- Holds one end of a round rail on which a saw's carriage runs. Two supports, 358 between centres, carry each rail; a machine has four rails, so 240 supports are needed a year.
- Datum: flat top of a steel pad, under the rail's axis.
- Rail: 35 g6, axis 44 above the pad, held without play and removable. Rails before and behind the saws must line up within 0.08.
- Pad: 36 along the rail. Across it, two M10 threads at ±43, and an upright ledge, 3 high, at 56 on the outer side, for locating.
- The bearing unit, 90 long with its rubber end rings, needs a stroke of 235 or more. Each ring, 52 across, strikes the support squarely.
- Above the foot, a blade hood comes within 36 of the axis.
- Load: 235 N down.
- Abrasive dust.

Alignment matters more than load, since 235 N on a 35 x 30 seat is only 0.2 MPa. I mill the support from 6061-T6 and cut foot, end faces and 35 H7 bore in one set-up. All eight then have the same height, and each end face lies within 0.02 of its place, to be pushed against the ledge.

The foot is 112 x 12, with 11 mm holes that let it shift until it touches. The tower is 58 wide and 77 high, so it backs the whole 52 ring and stays 7 from the hood. A thickness of 30 leaves a stroke of 358 - 30 - 90 = 238.

The rail has up to 0.05 of play in the bore. A 2 mm slit above it, closed by an M8 screw, takes this up, and the load still rests on solid metal. Aluminium, a third as stiff as steel, closes easily and saves about 5 kg a machine. The screw has 14 of thread, and its head is sunk in the tower.

CAD program (CadQuery, mm):

```python
"""Rail support."""

import cadquery as cq

FRAME_TOP = 310
PAD_T = 22
PAD_TOP = FRAME_TOP + PAD_T
RAIL_D = 35
RAIL_Z = PAD_TOP + 44
SUPPORT_L, SUPPORT_T, SUPPORT_FOOT, SUPPORT_HOLES = 112, 30, 12, 86
TOWER_W, TOWER_H = 58, 77
SLIT_W, SUPPORT_CENTRE = 2, RAIL_Z - PAD_TOP
PINCH_Z, PINCH_SEAT, PINCH_THREAD = 68, 15, 18  # M8 across the slit
PITCH = {4: 0.7, 5: 0.8, 6: 1, 8: 1.25, 10: 1.5, 12: 1.75, 16: 2}
CLEAR = {4: 4.5, 5: 5.5, 6: 6.6, 8: 9, 10: 11, 12: 13.5}
COUNTERBORE = {8: (14, 9), 10: (18, 11)}  # diameter, depth
LEAD_IN = 0.5  # chamfer in the mouth of a bore
UP = (True, True, False)


def pair(spacing):
    return -spacing / 2, spacing / 2


def tapped(plane, d, depth):
    """Cutter for a blind tapped hole along the plane's x, drilled three pitches deeper than the thread."""
    core = d - PITCH[d]
    floor = depth + 3 * PITCH[d]
    return (
        cq.Workplane(plane)
        .polyline([
            (0, 0),
            (0, d / 2),
            (depth, d / 2),
            (depth, core / 2),
            (floor, core / 2),
            (floor + 0.3 * core, 0),
        ])
        .close()
        .revolve(360, (0, 0, 0), (1, 0, 0))
    )


def make_rail_support():
    piece = (
        cq.Workplane("XY")
        .box(SUPPORT_L, SUPPORT_T, SUPPORT_FOOT, centered=UP)
        .union(cq.Workplane("XY").box(TOWER_W, SUPPORT_T, TOWER_H, centered=UP))
        .faces("<Y").workplane(origin=(0, 0, SUPPORT_CENTRE))
        .hole(RAIL_D)
        .edges("%CIRCLE").chamfer(LEAD_IN)
        .faces("<Z").workplane(origin=(0, 0, 0))
        .pushPoints([(x, 0) for x in pair(SUPPORT_HOLES)])
        .hole(CLEAR[10])
    )
    slit = cq.Workplane("XY", origin=(0, 0, SUPPORT_CENTRE)).box(SLIT_W, SUPPORT_T, TOWER_H, centered=UP)

    # Pinch screw across the slit
    side = cq.Workplane("YZ", origin=(-TOWER_W / 2, 0, PINCH_Z))
    clearance = side.circle(CLEAR[8] / 2).extrude(TOWER_W / 2)
    counterbore = side.circle(COUNTERBORE[8][0] / 2).extrude(TOWER_W / 2 - PINCH_SEAT)
    thread = tapped(cq.Plane.named("XZ", origin=(0, 0, PINCH_Z)), 8, PINCH_THREAD)

    return piece.cut(slit).cut(clearance).cut(counterbore).cut(thread)


result = make_rail_support()
```
